Floor of a toy car's front half. Datum: front axle centre, y rearward, z up. The upper shell meets it at z 0, with screw points at (±21.5, −6.5) and (±27.4, 40); the bumper's are at (±15, −22).

It carries:
- kingpins, 3 mm, at (±39.5, 0), shoulders at z −8.1, 18 N sideways
- steering motor on x 0, z 0, y −19 to 6, and a 2 mm gear pin at x 11
- tie rod, y 13.6 to 16.6, z −6 to 0, whose lug at x 10.6 must stop after ±5.4 mm
- centring spring, coil bore 4.6, at (−9.5, −3), with a trim lever below
- battery pack 51 x 43.4 x 14.6, from y 21.5, changed from below through a door screwed at (21, 16)
- the pack's plug in its socket, together 4 x 16 x 6.5, beside it at (25, 60)
- slide switch at (−31.5, 54)
- gearbox foot at (0, 36), z 12, 18 N

60,000 a year.

Nearly everything here is a seat that faces up or down, so one ABS moulding can hold it all without slides. Walls are 1.6 mm, those and the roof of the battery bay 1.4 mm.

The wishbones grow out of the nose as channels and end in plates 3 mm thick, with the kingpins' 3.2 mm bores. Ribs with half-round cuts cradle motor and gear pin; the upper shell closes them.

The tie rod passes through notches in the side walls, and the parting dips to meet them; their sides lean 4° so that the mould halves shut cleanly. Two ribs stand 5.4 mm to each side of its lug as end stops.

From y 20 the underside rises at 10°, and the pack lies along that slope in a bay open below, with about 1 mm on each side. The bay's roof carries the boss for the gearbox foot.

For the trim lever there is a spigot under the spring's post, with seven notches 2° apart. The door's screw gets a brass insert, since it is undone often.

CAD program (build123d, mm):

```python
"""Front lower."""

import functools
import itertools
import math
from build123d import *

WALL = 1.6
DRAFT = 1.0
CREASE = 0.2  # facets that differ by less are one
SHUT_OFF = 4  # lean of the edges along which cavity and core meet
PLAY = 0.2
PILOT = 1.8
CLEAR = 2.6
BOSS = 4.8
NEST = 1
CUP_BOSS = 7.2
DOOR_THREAD = 2.5
DOOR_BITE = 2.8
INSERT = (3.5, 4)
INSERT_BOSS = 6.8
SHAFT, GEAR_PIN = 3.0, 2.0  # kingpins; ISO 2338 gear pins
MODULE = 0.5
PINION = 8
WHEEL = 36
STAGE = MODULE * (PINION + WHEEL) / 2  # the play in the bores adds about 0.1
MOTOR_LENGTH = 25
MOTOR_NOSE = 6
MOTOR_CAP = 10
SWITCH_BODY = (6.6, 12.7, 6.4)
SWITCH_KNOB = 3.9
SWITCH_TRAVEL = 2.2
NOSE_FLOOR = 13
KEEL = [(18.7, -26, 0), (18.7, 16, 0), (18.4, -25.7, 8), (18.3, -21.5, NOSE_FLOOR), (18.3, 15, NOSE_FLOOR)]
RAIL_PLAN = [(24.5, 8.5), (38.3, 70), (38.3, 97.5)]
RAIL_END = 74.9
KINGPIN, WISHBONE_TIP = (39.5, 0), 3.5
LOWER_WISHBONE = (-16, -2, 11.3)
SHELL_SCREWS = [(21.5, -6.5), (27.4, 40)]
BUMPER_SCREW = (15, -22)
BELLY_FROM, BELLY_SLOPE = 20, 10  # the underside rises toward the rear
BAY = (22.5, 20, 73.3, 15.2)  # half width, from, to, depth: for the flat pack of three AA cells
PLUG_POCKET = (27.6, 46)
LEAD_HOLE = (22.9, 27.5, 64, 71.5)  # in the pocket's roof: it passes the battery socket
DOOR_SCREW, DOOR_HOOKS, HOOK_WIDTH, DOOR_SLIDE = (21, 16), [(-BAY[0], 27), (-BAY[0], 63), (32.2, 64)], 6, 1.15  # one at each corner
SIDE_BOX, SWITCH_AT = (-37.3, 36, 63), (-31.5, 54)
GEARBOX_FOOT, FOOT_SEAT = (0, 36), 12
STEER_MOTOR_FACE, STEER_WHEEL_AT = 6, 11
TIE_ROD = (13.6, 16.6)
TIE_ROD_LOW = -6
TRAVEL = 5.4
SPRING_POST, TRIM_PEG, SPRING_PEG = (-9.5, -3), 8.5, 4.6
STOP_LUG, STOP_RIB = 10.6, 4.2  # the tie rod's lug ends each lock on the edge of a rib so long
TRIM_RANGE, TRIM_PIVOT, TRIM_THICK = 6, 4.2, 2.2
TRIM_CLICK, TRIM_TOOTH, TRIM_NOTCH = 2, (18.2, 20.2), 0.4  # degrees a notch; the tooth, from the pivot; depth: it clicks at 0.1 N m, and the spring asks 0.04


def sin(degrees):
    return math.sin(math.radians(degrees))


def cos(degrees):
    return math.cos(math.radians(degrees))


def tan(degrees):
    return math.tan(math.radians(degrees))


def polar(radius, angle, centre=(0, 0)):
    return (centre[0] + radius * cos(angle), centre[1] + radius * sin(angle))


def flip(points):
    return [(-p[0], *p[1:]) for p in points]


def two(spot):
    return [spot, *flip([spot])]


def whole(half):
    """The corners on the +X side, followed by their mirror images."""
    return [*half, *flip([p for p in half[::-1] if p[0]])]


def rect(x0, x1, y0, y1, r=0):
    return [(x0, y0, r), (x1, y0, r), (x1, y1, r), (x0, y1, r)]


def outline(corners, inset=0.0, z=0.0):
    """A closed wire through corners (x, y) or (x, y, radius), moved inward by inset."""
    spots = [Vector(c[0], c[1], z) for c in corners]
    hand = math.copysign(1, sum(a.cross(b).Z for a, b in zip(spots, spots[1:] + spots[:1])))
    ends, edges = [], []
    for k, (spot, corner) in enumerate(zip(spots, corners)):
        come, go = (spot - spots[k - 1]).normalized(), (spots[(k + 1) % len(spots)] - spot).normalized()
        turn = math.atan2(come.cross(go).Z, come.dot(go))
        spot += Vector(0, 0, hand).cross(come + go) * (inset / (1 + come.dot(go)))
        if len(corner) > 2 and corner[2]:
            r = max(corner[2] - inset * math.copysign(1, turn * hand), 0.1)
            reach = r * math.tan(abs(turn) / 2)
            ends.append((spot - come * reach, spot + (go - come).normalized() * (r / math.cos(turn / 2) - r), spot + go * reach))
        else:
            ends.append((spot,))
    for here, after in zip(ends, ends[1:] + ends[:1]):
        if len(here) > 1:
            edges.append(Edge.make_three_point_arc(*here))
        if (after[0] - here[-1]).length > 1e-5:
            edges.append(Edge.make_line(here[-1], after[0]))
    return Wire(edges)


def pad(corners, z0, z1, draft=DRAFT, inset=0.0):
    """The outline at z0, drawn to z1; it narrows on the way by the draft."""
    if not draft:
        return Solid.extrude(Face(outline(corners, inset, z0)), (0, 0, z1 - z0))
    return Solid.make_loft([outline(corners, inset, z0), outline(corners, inset + abs(z1 - z0) * tan(draft), z1)], ruled=True)


def across(corners, x0, x1):
    """A side profile (y, z), drawn along X."""
    return Plane.YZ * pad(corners, x0, x1, 0)


def along(corners, y0, y1):
    """A front profile (x, z), drawn along Y."""
    return Plane.XZ * pad(corners, -y0, -y1, 0)


def rod(start, end, d, draft=0.0):
    """A cylinder of diameter d at start; with draft it narrows toward its end."""
    way = Vector(end) - Vector(start)
    at = Plane(start, z_dir=way)
    return Solid.make_cone(d / 2, d / 2 - way.length * tan(draft), way.length, at) if draft else Solid.make_cylinder(d / 2, way.length, at)


def post(at, d, z0, z1, draft=0.6):
    return rod((*at[:2], z0), (*at[:2], z1), d, draft)


def bore(at, d, z0, z1):
    return post(at, d, z0, z1, 0)


def boss(at, tip, root, d=BOSS):
    """A boss of diameter d at its tip, which thickens toward its root."""
    return post(at, d, tip, root, -0.6)


def rib(x0, x1, y0, y1, tip, root):
    return pad(rect(x0, x1, y0, y1), tip, root, -0.6)


def pilot(at, mouth, end):
    return post(at, PILOT + 0.05, mouth, end, 0.55)


def clearance(at, narrow, wide, d=CLEAR):
    return post(at, d, narrow, wide, -0.6)


def spigot(at, z=0.0, way=-1):
    """The tapered end of a boss, which stands past the parting at z."""
    return post(at, BOSS, z, z + way * NEST, 8)


def cup(at, z=0.0, way=1):
    return post(at, BOSS + 0.1, z, z + way * NEST, 8)


def door_screw_hole(at, face, slide, end):
    """From the face that a door lies on: a slot, in which the undone screw slides with the door, and the insert's bore behind it."""
    half = DOOR_THREAD / 2 + 0.2
    slot = pad(rect(-half, half + slide[0], -half, half + slide[1], half - 0.1), face - 1, face + DOOR_BITE, 0).translate(at)
    return [slot, bore(at, INSERT[0], face + DOOR_BITE, end)]


def dot(a, b):
    return a[0] * b[0] + a[1] * b[1] + a[2] * b[2]


@functools.cache
def facets(points, draft):
    """The planes (normal, distance) that lie on the points from above, and those that fall away from their rim with draft."""
    ways, found = [], []
    for a, b, c in itertools.combinations(points, 3):
        u, v = [q - p for p, q in zip(a, b)], [q - p for p, q in zip(a, c)]
        way = [u[k - 2] * v[k - 1] - u[k - 1] * v[k - 2] for k in range(3)]
        size = math.copysign(math.hypot(*way), way[2])
        if abs(size) > 1e-6 and way[2] / size > sin(draft + 0.5):
            ways.append(([w / size for w in way], 3))
    for a, b in itertools.permutations(points, 2):
        run = math.dist(a[:2], b[:2])
        if run > 1e-6 and abs(lean := tan(draft) * (a[2] - b[2]) / run) < 0.5:
            bearing = math.atan2(b[1] - a[1], b[0] - a[0]) + math.acos(lean)
            ways.append(([cos(draft) * math.cos(bearing), cos(draft) * math.sin(bearing), sin(draft)], 2))
    for way, least in sorted(ways, key=lambda w: (w[1], -w[0][2])):
        height = max(dot(way, p) for p in points)
        on = [p for p in points if height - dot(way, p) < 1e-7]
        if len(on) >= least and not any(dot(way, w) > 0.99 and all(h - dot(w, p) < (CREASE if least > 2 and way[0] * w[0] >= 0 else 1e-5) for p in on) for w, h in found):
            found.append((way, height))
    return found


def faceted(planes):
    """The solid that lies behind all the planes."""
    faces = []
    for way, height in planes:
        at = Plane(Vector(way) * height, z_dir=way)
        corners = [tuple(at.from_local_coords(polar(900, 120 * k))) for k in range(3)]
        for other, limit in planes:
            past, inside = [dot(other, c) - limit for c in corners], []
            for k, (corner, gap) in enumerate(zip(corners, past)):
                if min(gap, past[k - 1]) < -1e-7 and max(gap, past[k - 1]) > 1e-7:
                    inside.append([p + (q - p) * gap / (gap - past[k - 1]) for p, q in zip(corner, corners[k - 1])])
                if gap <= 1e-7:
                    inside.append(corner)
            corners = inside
        if len(corners) > 2:
            faces.append(Face(Wire.make_polygon([tuple(c) for c in corners])))
    return Solid(Shell(faces))


def crown(points, floor, inset=0.0, r=0.0, draft=DRAFT):
    """A faceted hump over the points, standing on z = floor with drafted sides and edges of radius r. With inset: the room under a wall that thick."""
    r = max(r - inset, 0)
    hump = faceted([*((way, height - inset - r) for way, height in facets(tuple(points), draft)), ((0, 0, -1), 2 * r - floor)])
    return hump.offset_3d(None, r, kind=Kind.ARC).split(Plane.XY.offset(floor), Keep.TOP) if r else hump


def under(shape):
    """The same shape, mirrored to lie below z = 0."""
    return shape.mirror(Plane.XY)


def pair(*shapes):
    return [*shapes, *(s.mirror(Plane.YZ) for s in shapes)]


def fused(first, *others):
    return first.fuse(*others)


def less(shape, *tools):
    return Compound(shape.solids()).cut(*tools)


def both(shape, other):
    """What the two shapes have in common."""
    return Compound((shape & other).solids())


def join(*shapes):
    add(list(shapes))


def cut(*shapes):
    add(list(shapes), mode=Mode.SUBTRACT)


def belly(y):
    return -NOSE_FLOOR + (y - BELLY_FROM) * tan(BELLY_SLOPE)


def above_belly(rise, flat=True):
    """All that lies more than rise above the underside."""
    start = [(-40, rise - NOSE_FLOOR), (BELLY_FROM, rise - NOSE_FLOOR)] if flat else [(-40, belly(-40) + rise)]
    return across([*start, (100, belly(100) + rise), (100, 60), (-40, 60)], -60, 60)


def wishbone(y0, y1, height, inset=0.0):
    """A channel that runs out from the nose to the kingpin."""
    x, r = KINGPIN[0], WISHBONE_TIP
    if inset:
        return pad([(10, y0 - 3), (x - 6, -r - 1.6 + y0 / 12), (x - 6, r - 1), (10, y1 - 1.2)], -1, height - inset, inset=inset)
    return pad([(10, y0 - 3), (x + r, -r + 1, r - 0.6), (x + r, r + 0.4, r - 0.6), (10, y1 - 1.2)], 0, height)


def knuckle_room(height):
    return along([(25, -2), (25.5, 1), (33, height - 3), (50, height - 3), (50, -2)], -20, 8)


def side_box():
    return rect(SIDE_BOX[0], -26, SIDE_BOX[1], SIDE_BOX[2], 1.8)


def steering_seats(root):
    """Ribs that hold the steering motor and the gear pin, from the parting to root."""
    back = STEER_MOTOR_FACE - MOTOR_LENGTH - 0.2
    return [
        rib(-2.6 if root < 0 else -5, 5, STEER_MOTOR_FACE + 0.2, STEER_MOTOR_FACE + 1.5, 0, root),
        rib(-3.5, 3.5, back - 1.4, back, 0, root),
        rib(STAGE - 2.5, STAGE + 2.5, STEER_WHEEL_AT - 3.6, STEER_WHEEL_AT - 0.35, 0, root),
        rib(STAGE - 2.5, STAGE + 2.5, TIE_ROD[1] + 0.3, BAY[1] - WALL + (0.5 if root < 0 else -0.35), 0, root),
    ]


def steering_bores():
    face = STEER_MOTOR_FACE
    return [rod((0, face - 1, 0), (0, face + 3, 0), MOTOR_NOSE + 0.05), rod((0, face - MOTOR_LENGTH - 2.5, 0), (0, face - 10, 0), MOTOR_CAP + 0.05), rod((STAGE, 8.2, 0), (STAGE, 18.3, 0), GEAR_PIN)]


def bay(inset=0.0):
    """The battery bay with its plug pocket; a negative inset gives its walls."""
    half, y0, y1, depth = BAY
    plan = [(-half, y0), (half, y0), (half, PLUG_POCKET[1]), (PLUG_POCKET[0], PLUG_POCKET[1]), (PLUG_POCKET[0], y1), (-half, y1)]
    return less(pad(plan, -15, 20, 0.55, inset - 0.2), above_belly(depth - inset, False))


def switch_seat():
    return belly(SWITCH_AT[1] + 6) + WALL


def trim_tooth(height, r0, r1):
    """A ridge that points at the trim lever's pivot, and stands into the floor."""
    return along([(-height - 0.2, -NOSE_FLOOR - 0.2), (height + 0.2, -NOSE_FLOOR - 0.2), (0, height - NOSE_FLOOR)], r0, r1)


plan = whole([(*RAIL_PLAN[0], 3), (*RAIL_PLAN[1], 3), (RAIL_PLAN[1][0], RAIL_END, 2)])
floor = WALL - NOSE_FLOOR
wide, long, knob = SWITCH_BODY[0] / 2 + 0.05, SWITCH_BODY[1] / 2 + 0.05, SWITCH_KNOB / 2 + 0.3
with BuildPart() as shell:
    join(both(fused(pad(plan, 0, -15), pad(side_box(), 0, -15), bay(-1.4)), above_belly(0)), under(crown(whole(KEEL), 0, r=2.5)), *pair(under(wishbone(*LOWER_WISHBONE))))
    room = both(fused(pad(plan, 0, -15, inset=WALL), pad(side_box(), 0, -15, inset=WALL)), above_belly(WALL))
    room = fused(room, under(crown(whole(KEEL), -1, WALL, 2.5)), *pair(under(wishbone(*LOWER_WISHBONE, WALL))))
    stops = [rib(x, x + STOP_RIB, TIE_ROD[0] + 0.8, TIE_ROD[1] - 0.8, TIE_ROD_LOW - 0.1, -14) for x in (STOP_LUG - 1 - TRAVEL - STOP_RIB, STOP_LUG + 1 + TRAVEL)]
    cradle = rib(-wide - 3, wide + 1.4, -long - 1.4, long + 3, switch_seat() + 3, -14).translate(SWITCH_AT)
    cut(less(room, bay(-1.4), *pair(boss(SHELL_SCREWS[0], 0, -14), boss(SHELL_SCREWS[1], 0, -14, CUP_BOSS), boss(BUMPER_SCREW, 0, -14)), *steering_seats(-14), *stops, cradle, boss(SPRING_POST, floor + 4.4, -14, 4.2), boss(DOOR_SCREW, TIE_ROD_LOW - 0.1, -14, INSERT_BOSS)))
    join(boss(GEARBOX_FOOT, FOOT_SEAT, belly(GEARBOX_FOOT[1]) + BAY[3]), *(boss(at, belly(at[1] - 3), belly(at[1] + 5), 5.4) for at in two(SHELL_SCREWS[1])))
    join(*pair(spigot(BUMPER_SCREW, way=1)), post(SPRING_POST, TRIM_PIVOT, -NOSE_FLOOR, -NOSE_FLOOR - TRIM_THICK - 0.05, 0))
    cut(bay(), *pair(under(knuckle_room(LOWER_WISHBONE[2]))), *steering_bores())
    cut(pad(rect(-30, 30, TIE_ROD[0] - 0.2, TIE_ROD[1] + 0.2), TIE_ROD_LOW - 0.1, 1, -SHUT_OFF))
    cut(rib(-wide, wide, -long, long, switch_seat(), 1).translate(SWITCH_AT), pad(rect(-knob, knob, -knob - SWITCH_TRAVEL / 2, knob + SWITCH_TRAVEL / 2), 0, -15, -1).translate(SWITCH_AT))
    cut(*pair(bore(KINGPIN, SHAFT + PLAY, 0, -20), clearance(SHELL_SCREWS[0], 0, -20), clearance(SHELL_SCREWS[1], 0, -20), cup(SHELL_SCREWS[1], way=-1), pilot(BUMPER_SCREW, NEST, -9)))
    cut(pilot(GEARBOX_FOOT, FOOT_SEAT, 5.6), *door_screw_hole(DOOR_SCREW, -NOSE_FLOOR, (DOOR_SLIDE, 0), TIE_ROD_LOW), pilot(SPRING_POST, -NOSE_FLOOR - TRIM_THICK - 0.05, -7))
    notch = trim_tooth(TRIM_NOTCH, TRIM_TOOTH[0] - 0.3, TRIM_TOOTH[1] + 0.3)
    cut(*(notch.rotate(Axis.Z, turn).translate(SPRING_POST) for turn in range(-TRIM_RANGE, TRIM_RANGE + 1, TRIM_CLICK)))
    slot = SPRING_PEG / 2 + (TRIM_PEG - SPRING_POST[1]) * sin(TRIM_RANGE)
    cut(pad(rect(SPRING_POST[0] - slot, SPRING_POST[0] + slot, TRIM_PEG - 2.6, TRIM_PEG + 2.6, 1), -14, floor + 1, 0))
    cut(*(both(pad(rect(x - 2, x + 1, y - 0.3, y + HOOK_WIDTH + 0.3), belly(y) + 1, 20, -SHUT_OFF), above_belly(WALL - 0.1)) for x, y in DOOR_HOOKS[:2]))
    x, y = DOOR_HOOKS[2]
    cut(pad(rect(x - 0.1, x + 2.3, y - 0.3, y + HOOK_WIDTH + 0.3), -8, 0, -0.55))
    cut(pad(rect(*LEAD_HOLE, 0.5), 5, 20, 0))

result = shell.part
```
